Two equal posts carry the tilting camera of a small quadcopter, one on each side of its pivot. Datum: the pivot axis; sizes in mm.

- The foot stands on a flat base 13 below the axis. An M3 by 10 screw comes up through that 4 mm base, directly under the axis.
- An M3 pivot screw passes through. A nylon washer of 7 outside diameter bears on the inner face, 3 from the camera's centreline; a nut or screw head bears on the outer face, 8 from it.
- With the camera level, a screw head of 3.8 diameter lies 9 below the axis. Its back is 3 ahead of the axis and its near edge 7.6 from the centreline.
- The pivot is clamped with at least 22 N; the camera weighs 15 g.
- Dust and damp.
- 1,000 posts a year.

The washer wants a wide eye, while the screw head wants a narrow stem. So the post has an eye of 8 mm diameter, which backs the whole washer, on a square stem of 5 by 5 mm. The stem's front face is 2.5 mm ahead of the axis and passes the screw head by 0.5 mm; a stem as wide as the eye would hit it. Radii of 2.5 mm join the two.

The foot screw reaches 6 mm in, so the foot has 7 mm of M3 thread in an 8.5 mm hole. About 2.5 mm of metal remains between the hole's point and the pivot hole. Around the thread the wall is only 1 mm, which is why the post is aluminium 6061-T6, milled and then anodised.

The pivot hole is 3.15 mm, a close fit on the M3 screw, with chamfered mouths. Being symmetrical, one shape serves both sides.

The model, in FreeCAD:

```python
"""Camera post."""

import math

import FreeCAD as App
import Part
from FreeCAD import Vector

M2, M25, M3 = 2, 2.5, 3
TAP_DRILL = {M2: 1.6, M25: 2.05, M3: 2.5}
DRILL_POINT = 140
LEAD_IN = 0.3
PIVOT_H = 13
PIVOT_HOLE_D = 3.15
LUG_R, LUG_NECK_R = 4, 2.5  # the posts' eyes; their square stems let the lower camera screw's head pass
CAMERA_POST_T, CAMERA_POST_THREAD, CAMERA_POST_DRILL = 5, 7, 8.5


def tapped_hole(size, thread, drill):
    """The room of a blind tapped hole, from z = 0 downward."""
    pilot = TAP_DRILL[size] / 2
    point = pilot / math.tan(math.radians(DRILL_POINT / 2))
    outline = [(0, 0), (0, -drill - point), (pilot, -drill), (pilot, -thread), (size / 2, -thread),
               (size / 2, -LEAD_IN), (size / 2 + LEAD_IN, 0), (0, 0)]
    profile = Part.Face(Part.makePolygon([Vector(x, 0, z) for x, z in outline]))
    return profile.revolve(Vector(0, 0, 0), Vector(0, 0, 1), 360)


def post_profile():
    """A camera post seen along the pivot, which is its origin."""
    half = CAMERA_POST_T / 2
    # each neck's arc touches the stem's side and the lug
    neck_y = half + LUG_NECK_R
    neck_z = -math.sqrt((LUG_R + LUG_NECK_R) ** 2 - neck_y ** 2)
    angle = math.atan2(-neck_z, neck_y)

    def stem_end(side):
        return Vector(0, side * half, neck_z)

    def neck_middle(side):
        return Vector(0, side * (neck_y - LUG_NECK_R * math.cos(angle / 2)),
                      neck_z + LUG_NECK_R * math.sin(angle / 2))

    def lug_end(side):
        return Vector(0, side * LUG_R * math.cos(angle), -LUG_R * math.sin(angle))

    foot_left, foot_right = Vector(0, -half, -PIVOT_H), Vector(0, half, -PIVOT_H)
    curves = [
        Part.LineSegment(foot_left, foot_right),
        Part.LineSegment(foot_right, stem_end(1)),
        Part.Arc(stem_end(1), neck_middle(1), lug_end(1)),
        Part.Arc(lug_end(1), Vector(0, 0, LUG_R), lug_end(-1)),
        Part.Arc(lug_end(-1), neck_middle(-1), stem_end(-1)),
        Part.LineSegment(stem_end(-1), foot_left),
    ]
    return Part.Face(Part.Wire([curve.toShape() for curve in curves]))


profile = post_profile()
profile.translate(Vector(-CAMERA_POST_T / 2, 0, 0))
post = profile.extrude(Vector(CAMERA_POST_T, 0, 0))
post = post.cut(Part.makeCylinder(PIVOT_HOLE_D / 2, CAMERA_POST_T + 2,
                                  Vector(-CAMERA_POST_T / 2 - 1, 0, 0), Vector(1, 0, 0)))
post = post.makeChamfer(LEAD_IN, [edge for edge in post.Edges if edge.isClosed()])

hole = tapped_hole(M3, CAMERA_POST_THREAD, CAMERA_POST_DRILL)
hole.Placement = App.Placement(Vector(0, 0, -PIVOT_H), App.Rotation(Vector(1, 0, 0), 180))
post = post.cut(hole)

result = post
Part.show(result)
```
